The last link of a desktop robot arm carries the hand. Its weight loads every joint behind it, so keep it light. Datum: the wrist axis and the link's front face, which is 2 mm from the forearm.

- An 8 mm axle enters from the front in a metal bush, 12.06 across and 16 deep. It drives with up to 0.27 N m. An M4 set screw must reach a flat on the axle 10 mm behind the face. An M5 countersunk screw is driven into the axle's end from the back and bears on the bush.
- The link turns 100° each way from straight. A 3 mm pin on the forearm's middle line, 15.5 beyond the axis, stands 3.5 into the link's space and should stop it just beyond. A sensor on the forearm, 95° round from the pin, needs a 3 × 8 magnet 25 from the axis, to mark one end of the range.
- The hand bolts to the back, 20 behind the front face and 70 from the axis. It has four M3 threads on a 14 circle, two of them on the link's middle line, and a 3.6 peg, 3 long. A servo starts 86.5 from the axis.
- Two 1.8 mm leads pass from front to back near the axle.

Indoors, to 35 °C. 100 a year.

The link is a tapered bar, 20 thick, with a 20 mm radius round the axle and 15 at the hand. Its tip ends at 85, which leaves 1.5 to the servo.

Four closed cells behind 2 mm skins save weight, with ribs along and across. A filament printer can close such cells; a mould can't. ABS takes the insert and the reaming.

The bush's seat is reamed to 12 for a press fit. The set screw runs in an M4 insert in the link's edge. A curved groove in the front face, 4 wide and 4 deep, lets the pin travel and stops it about 4° past the range. The nearby cells start deeper, so solid plastic backs the groove.

At the hand, four screws sit in counterbores 8 deep round a 4 mm hole for the peg. The leads get a 6 × 5 hole beside the axle, clear of the groove's ends. At the back it lengthens to 11, so that they can bend over.

The model, in FreeCAD:

```python
"""Wrist link."""

import math
import FreeCAD as App
import Part
from FreeCAD import Vector

WRIST_SWING = 100  # each way from straight
OVERTRAVEL = 2  # from the end of the range to the end of the groove's centre line; the pin's play adds nearly 2 more
STOP_R, STOP_PLAY, STOP_DEPTH = 15.5, 1, 4
PIN_D = 3
MAGNET_L = 8
MAGNET_R = 25
GLUE_HOLE = 3.1  # for a magnet or a pin
LEAD_IN, EDGE_BREAK = 0.5, 0.3
M3_CLEAR = 3.4
M4_CLEAR = 4.5
M3_BORE = 6.2
WRIST_L = 70
WRIST_T = 20
WRIST_ROOT_D = 40
WRIST_TIP_D = 30
WRIST_ROUND = 2
TOOL_PCD, TOOL_BORE_DEPTH, TOOL_CENTRE_HOLE = 14, 8, 4
BUSH_D = 12
CELL_FROM, CELL_STEP, CELL_TO, CELL_WALL, CELL_RIB = 6, 21.5, 58, 2, 1.6  # four closed cells lighten it
DUCT_X, DUCT_Y, DUCT_W, DUCT_EXIT_L, DUCT_EXIT_DEPTH = -13, 10, 5, 6, 5  # wire hole, opened out at the back for the bend


def polar(r, angle):
    return r * math.cos(math.radians(angle)), r * math.sin(math.radians(angle))


def rod(d, z0, z1, at=(0, 0)):
    return Part.makeCylinder(d / 2, z1 - z0, Vector(*at, z0))


def block(x0, x1, y0, y1, z0, z1):
    return Part.makeBox(x1 - x0, y1 - y0, z1 - z0, Vector(x0, y0, z0))


def prism(curves, z0, z1):
    face = Part.Face(Part.Wire([c.toShape() for c in curves]))
    face.translate(Vector(0, 0, z0))
    return face.extrude(Vector(0, 0, z1 - z0))


def chamfered_bore(d, z0, z1, low=EDGE_BREAK, high=EDGE_BREAK):
    """A hole with a lead-in at its mouths."""
    corners = [(0, z0), (0, z1), (d / 2 + high, z1), (d / 2, z1 - high), (d / 2, z0 + low), (d / 2 + low, z0), (0, z0)]
    profile = Part.Face(Part.makePolygon([Vector(x, 0, z) for x, z in corners]))
    return profile.revolve(Vector(0, 0, 0), Vector(0, 0, 1), 360)


def arc_groove(r, width, middle, swing, z0, z1):
    """A groove with round ends, swing degrees each way from the angle middle."""
    def at(radius, angle):
        return Vector(*polar(radius, angle), 0)

    inner, outer = r - width / 2, r + width / 2
    start, end = middle - swing, middle + swing
    start_tip = at(r, start) + at(width / 2, start - 90)
    end_tip = at(r, end) + at(width / 2, end + 90)
    return prism([
        Part.Arc(at(outer, start), at(outer, middle), at(outer, end)),
        Part.Arc(at(outer, end), end_tip, at(inner, end)),
        Part.Arc(at(inner, end), at(inner, middle), at(inner, start)),
        Part.Arc(at(inner, start), start_tip, at(outer, start)),
    ], z0, z1)


def slot(x0, x1, y, width, z0, z1):
    """A slot along x, with the centres of its round ends at x0 and x1."""
    r = width / 2
    a, b = Vector(x0, y - r, 0), Vector(x1, y - r, 0)
    c, d = Vector(x1, y + r, 0), Vector(x0, y + r, 0)
    return prism([
        Part.LineSegment(a, b),
        Part.Arc(b, Vector(x1 + r, y, 0), c),
        Part.LineSegment(c, d),
        Part.Arc(d, Vector(x0 - r, y, 0), a),
    ], z0, z1)


def insert_hole(d, length):
    """For a heat-set insert, from z = 0 downward."""
    depth = length + 2.5
    return Part.makeCylinder((d + 1) / 2, depth + 1, Vector(0, 0, -depth))  # 1 longer, to clear the round edge


WRIST_SET = App.Placement(Vector(0, -WRIST_ROOT_D / 2, WRIST_T / 2), App.Rotation(Vector(1, 0, 0), 90))  # on the link's edge, z outward


def wrist_body(inset, z0, z1):
    """The link's outline, drawn in by inset, from z0 to z1."""
    root, tip = WRIST_ROOT_D / 2 - inset, WRIST_TIP_D / 2 - inset
    lean = math.degrees(math.acos((root - tip) / WRIST_L))
    (x0, y0), (x1, y1) = polar(root, lean), polar(tip, lean)
    a, b = Vector(x0, y0, 0), Vector(x0, -y0, 0)
    c, d = Vector(WRIST_L + x1, -y1, 0), Vector(WRIST_L + x1, y1, 0)
    return prism([
        Part.Arc(a, Vector(-root, 0, 0), b),
        Part.LineSegment(b, c),
        Part.Arc(c, Vector(WRIST_L + tip, 0, 0), d),
        Part.LineSegment(d, a),
    ], z0, z1)


def wrist_cells():
    cells = wrist_body(CELL_WALL, CELL_WALL, WRIST_T - CELL_WALL)
    cells = cells.common(block(CELL_FROM, CELL_TO, -WRIST_ROOT_D, WRIST_ROOT_D, 0, WRIST_T))
    for tool in (
        block(-WRIST_L, WRIST_L, -CELL_RIB / 2, CELL_RIB / 2, 0, WRIST_T),
        block(CELL_STEP - CELL_RIB / 2, CELL_STEP + CELL_RIB / 2, -WRIST_ROOT_D, WRIST_ROOT_D, 0, WRIST_T),
        rod(BUSH_D + 2 * CELL_WALL, 0, WRIST_T),
        rod(GLUE_HOLE + 2 * CELL_RIB, 0, WRIST_T, (MAGNET_R, 0)),
        block(0, CELL_STEP, -WRIST_ROOT_D, WRIST_ROOT_D, 0, STOP_DEPTH + CELL_WALL),  # backs the stop groove
    ):
        cells = cells.cut(tool)
    return cells


link = wrist_body(0, 0, WRIST_T)
link = link.makeFillet(WRIST_ROUND, [e for e in link.Edges if abs(e.CenterOfMass.z) < 0.001])
link = link.cut(wrist_cells())

link = link.cut(rod(TOOL_CENTRE_HOLE, 0, WRIST_T, (WRIST_L, 0)))
for angle in (0, 90, 180, 270):
    x, y = polar(TOOL_PCD / 2, angle)
    link = link.cut(rod(M3_CLEAR, 0, WRIST_T, (WRIST_L + x, y)))
    link = link.cut(rod(M3_BORE, 0, TOOL_BORE_DEPTH, (WRIST_L + x, y)))

for hole in (insert_hole(4, 6), rod(M4_CLEAR, -WRIST_ROOT_D / 2, 0)):
    link = link.cut(hole.transformed(WRIST_SET.toMatrix()))

# seat of the bush, stop groove, magnet and wire hole
link = link.cut(chamfered_bore(BUSH_D, 0, WRIST_T, low=LEAD_IN))
link = link.cut(arc_groove(STOP_R, PIN_D + STOP_PLAY, 0, WRIST_SWING + OVERTRAVEL, 0, STOP_DEPTH))
link = link.cut(rod(GLUE_HOLE, 0, MAGNET_L, (MAGNET_R, 0)))
duct = slot(DUCT_X, DUCT_X + 1, DUCT_Y, DUCT_W, 0, WRIST_T)
duct_exit = slot(DUCT_X, DUCT_X + DUCT_EXIT_L, DUCT_Y, DUCT_W, WRIST_T - DUCT_EXIT_DEPTH, WRIST_T)
link = link.cut(duct.fuse(duct_exit).removeSplitter())

result = link
Part.show(result)
```
